In a ball screw nut, this insert takes unloaded 3.175 mm balls out of one turn of the raceway, over the screw's crest and back into the turn before, at up to 2,500 rpm, in grease, from -10 to 70 C. It sits in a 10.2 mm round window through the nut's wall, from the 17 mm bore to the 27.99 mm barrel, and has to be fitted from inside and stay below the barrel's surface. Taking the screw's axis and the window's axis as datum, the ball centres run at 8.3 mm radius on a right-hand helix of 5 mm lead, the two turns pass 2.5 mm either side of the window's axis, the screw's crest is at 8 mm radius, and beyond the window each turn carries balls on one side only, its other side being an empty groove of 1.7 mm radius; 90,000 a year.

A ball must climb over the crest and shift one lead sideways without a corner to catch on. The channel is an S of two 4.8 mm bends, 3.4 mm wide. It lifts the ball's centre by 1.5 mm, which puts its underside 0.21 mm over the crest.

PA6 is tough enough for the passing balls and can be bonded. At this number it is injection moulded. The channel is open toward the screw with 5 degrees of draft, so a two-part tool opens along the window's axis.

The plug is 10.05 mm across at its base, which leaves room for adhesive. Two lugs reach about 1.5 mm past the window into the empty grooves. They stop the plug from turning or going out through the window, so the bond isn't alone. The top ends at 13 mm radius, 1 mm under the barrel's surface, and the foot clears the crest by 0.3 mm.

The model, in build123d:

```python
"""Deflector."""

from math import acos, atan, cos, degrees, pi, sin
from build123d import *

LEAD = 5
BALL_D, BALL_CIRCLE = 3.175, 16.6
WINDOW_D = 10.2
PLUG_D = WINDOW_D - 0.15  # room for the adhesive
PLUG_TOP_R, DRAFT = 13, 0.5
MARK_D, MARK_DEPTH = 3.2, 0.2
PLUG_FOOT_R, PLUG_BASE, LUG_SPAN = 8.3, 6.2, 13.5
CHANNEL_W, CHANNEL_BEND, CHANNEL_LIFT, CHANNEL_DRAFT = 3.4, 4.8, 1.5, 5  # ball return
PITCH_R = BALL_CIRCLE / 2
LEAD_ANGLE = atan(LEAD / (pi * BALL_CIRCLE))
SHIFT = LEAD / 2 * cos(LEAD_ANGLE)  # each of the channel's two bends leads a ball this far aside
SWING = acos(1 - SHIFT / CHANNEL_BEND)


def track(t):
    """A ball's centre, t along the circuit from the deflector's middle: two bends take it one lead back, over the screw's crest."""
    slant = max(SWING - abs(t) / CHANNEL_BEND, 0)
    along = CHANNEL_BEND * (sin(SWING) - sin(slant)) + max(abs(t) - CHANNEL_BEND * SWING, 0)
    aside = SHIFT - CHANNEL_BEND * (1 - cos(slant))
    flat = Vector(along, -aside).rotate(Axis.Z, degrees(LEAD_ANGLE)) * (1 if t > 0 else -1)
    r = PITCH_R + CHANNEL_LIFT * (1 - (aside / SHIFT) ** 4)
    return Vector(r * cos(flat.X / PITCH_R), r * sin(flat.X / PITCH_R), flat.Y)


def coil(section, z, turns=1):
    """A length of the screw's helix from height z, with a section that is drawn as (radius, height)."""
    with BuildPart() as turn:
        with BuildLine():
            Helix(LEAD, turns * LEAD, PITCH_R, center=(0, 0, z))
        with BuildSketch(Plane.XZ), Locations((0, z)):
            add(section)
        sweep(is_frenet=True)
    return turn.part


def return_channel():
    """The S-shaped way of the balls, open toward the screw."""
    with BuildPart() as channel:
        for t in [k / 2 for k in range(-15, 16)]:
            way = track(t + 0.01) - track(t - 0.01)
            with BuildSketch(Plane(track(t), x_dir=Vector(1, 0, 0).cross(way), z_dir=way)):
                with BuildLine():
                    roof = CenterArc((0, 0), CHANNEL_W / 2, CHANNEL_DRAFT, 180 - 2 * CHANNEL_DRAFT)
                    Polyline(roof @ 1, roof @ 1 + (roof % 1) * 2 * CHANNEL_LIFT, roof @ 0 - (roof % 0) * 2 * CHANNEL_LIFT, roof @ 0)
                make_face()
        loft()
    return channel.part


def deflector_blank():
    """A round plug. Its two lugs lie in the idle turns of the raceway and keep it from turning or going out."""
    lug = coil(Pos(PITCH_R, 0) * Circle(BALL_D / 2), LEAD / 2, turns=0.2)
    with BuildPart() as blank:
        add([lug, lug.rotate(Axis.X, 180)])
        with BuildSketch(Plane.YZ.offset(PLUG_BASE)):
            Circle(LUG_SPAN / 2)
        extrude(amount=PLUG_TOP_R, taper=CHANNEL_DRAFT, mode=Mode.INTERSECT)
        with BuildSketch(Plane.YZ.offset(PLUG_BASE)):
            Circle(PLUG_D / 2)
        extrude(amount=PLUG_TOP_R, taper=DRAFT)
        Cylinder(PLUG_TOP_R, LUG_SPAN, rotation=(0, 0, 180), mode=Mode.INTERSECT)
        Cylinder(PLUG_FOOT_R, LUG_SPAN, rotation=(0, 0, 180), mode=Mode.SUBTRACT)
        with Locations(Plane.YZ.offset(PLUG_TOP_R)):
            Hole(MARK_D / 2, MARK_DEPTH)
    return blank.part


blank, channel = deflector_blank(), return_channel()
with BuildPart() as deflector:
    add(blank)
    add(channel, mode=Mode.SUBTRACT)

result = deflector.part
```
